Every joint of our hand-worked classroom arm needs two bearings, one in each end of a steel drum. There are eight joints, so we use 3,200 a year.

The drum's bore is 10 H7 and its outside 20.5 mm; the shortest drum is 14.6 mm long. Inside, the end of a rod comes to 5.2 mm from the axis at mid length, so nothing may swell past that. The pin is brass, 7.95 mm in diameter and greased. Between each end face of the drum and the steel cheek beside it there is 1.65 mm at the tightest joint. The bearing must also keep drum and cheek apart.

The worst joint carries 620 N, shared by its pair, when somebody leans on the arm. Otherwise loads are a few tens of newtons at hand speed. Nobody will oil these joints regularly, and play should be too small to feel.

One flanged bush does both jobs: the spigot carries the pin, and the flange keeps steel off painted steel. Acetal runs on brass with little grease, and turning it needs no mould.

The flange is 1.5 mm thick, which leaves 0.15 mm of play on each side in the tightest joint. At 21.5 mm in diameter it covers the drum's whole face.

The spigot is 5 mm long, so two fit in the shortest drum with room between them. It is 10.08 mm in diameter, a press of 0.08 mm in the 10 mm bore, and stays inside the 5.2 mm limit. Its end has a 0.3 mm lead-in.

Pressing closes the bore, so the 8 mm bore is reamed after fitting, both bushes in line. That leaves about 0.05 mm on the pin. In the worst case each bush sees 310/(8 × 6.5) = 6 MPa, low for acetal.

The model, in CadQuery:

```python
"""Pivot bush."""

import cadquery as cq

EDGE = 0.3  # broken edges and lead-ins
PLASTIC_PRESS = 0.08  # interference of acetal in metal
BORE, HUB_BORE = 8, 10  # H7, reamed in line in a jig: cheeks once bent, hubs once brazed, bushes once pressed in
FLANGE_D, FLANGE_T = 21.5, 1.5
SPIGOT_L = 5

bush = (
    cq.Workplane("XY")
    .circle(FLANGE_D / 2)
    .extrude(FLANGE_T)
    .faces("<Z")
    .workplane()
    .circle((HUB_BORE + PLASTIC_PRESS) / 2)
    .extrude(SPIGOT_L)
    .faces("<Z")
    .edges()
    .chamfer(EDGE)
    .faces(">Z")
    .workplane()
    .hole(BORE)
    .faces(">Z")
    .edges()
    .chamfer(EDGE)
)

result = bush
```
